- Holds the actuator that rolls a robot's upper arm, and ties together the two cheeks of the shoulder yoke.
- Datum: the cheeks' end plane, z = 0 on the roll axis, z toward the hand.
- Cheeks: M5 threads, 12 mm deep, at x and y = ±34.5. From each cheek a tongue runs on to z = 46, its inner face at x = ±49, at most 54 mm wide beyond the 5 mm radii at its root, which make it 64 mm at z = 0.
- Actuator: 80 mm across, and 51 mm long behind its mounting shoulder. It has a 50 mm pilot and six M4 threads on a 35 mm radius. It enters from z = 0, and its shoulder must sit at z = 51.5.
- The arm's cover turns round the far end from z = 47 on, about 107 mm across inside. The next link turns at z = 62.5, and its 40 mm spigot reaches through the end wall to the actuator's output at z = 53.5.
- Load: about 60 N m of bending at z = 0, and 60 N m of torque.
- Two a robot, 200 a year.

Nearly everything here is round about one axis, so I turn it from 6061 and mill only the flats and holes. An 81 mm bore takes the actuator, which ends half a millimetre inside the open end. A 9 mm end wall with a 50 mm pilot bore carries it. The six M4 heads are sunk, with 4.5 mm left under them, so nothing rubs on the next link.

The body is 112 mm across up to z = 46. That leaves room for four M5 screws beside the bore, with their heads 20 mm from the joint, so 30 mm screws reach 10 mm into the cheeks. Bending can come from any side, and pulls hardest across a diagonal, where the screws are 97.6 mm apart: 60 / 0.0976 = 615 N on one screw.

Two flats at ±49 mm take the tongues and still leave 8.5 mm of wall. Beyond z = 46 the outside steps down to 87 mm, so the cover can turn round it with 10 mm to spare.

CAD program (CadQuery, mm):

```python
"""Upper roll housing."""

import cadquery as cq

CLEARANCE = {3: 3.4, 4: 4.5, 5: 5.5, 6: 6.6}
COUNTERBORE = {3: 6.2, 4: 7.6, 5: 9.5, 6: 11}
LEAD_IN = 0.5
WALL_M4 = 9
SEAT = {4: 4.5, 3: 3}

# roll unit
roll_d, pilot, screw, case_r = 80, 50, 4, 35

# yoke
end, flat = 88, 49
bolt, bolt_at = 5, (34.5, 34.5)
housing_d, step_d = 112, 87
seam = 134 - end
floor = 139.5 - end
top = floor + WALL_M4

bore_r, housing_r, step_r, pilot_r = (roll_d + 1) / 2, housing_d / 2, step_d / 2, pilot / 2

# The half section (radius, z)
roll_profile = [
    (bore_r, LEAD_IN),
    (bore_r + LEAD_IN, 0),
    (housing_r - 2, 0),
    (housing_r, 2),
    (housing_r, seam - 0.5),
    (housing_r - 0.5, seam),
    (step_r, seam),
    (step_r, top - 1),
    (step_r - 1, top),
    (pilot_r, top),
    (pilot_r, floor + LEAD_IN),
    (pilot_r + LEAD_IN, floor),
    (bore_r, floor),
]

housing = cq.Workplane("XZ").polyline(roll_profile).close().revolve(360, (0, 0), (0, 1))

flats = (
    cq.Workplane("XY")
    .pushPoints([(way * (flat + 70) / 2, 0) for way in (1, -1)])
    .rect(70 - flat, 80)
    .extrude(floor)
)
housing = housing.cut(flats)

housing = (
    housing.copyWorkplane(cq.Workplane("XY", origin=(0, 0, top)))
    .polarArray(case_r, 30, 360, 6)
    .cboreHole(CLEARANCE[screw], COUNTERBORE[screw], WALL_M4 - SEAT[screw])
)
housing = (
    housing.copyWorkplane(cq.Workplane("XY", origin=(0, 0, seam)))
    .rarray(2 * bolt_at[1], 2 * bolt_at[0], 2, 2)
    .cboreHole(CLEARANCE[bolt], COUNTERBORE[bolt], seam - 20)
)

result = housing
```
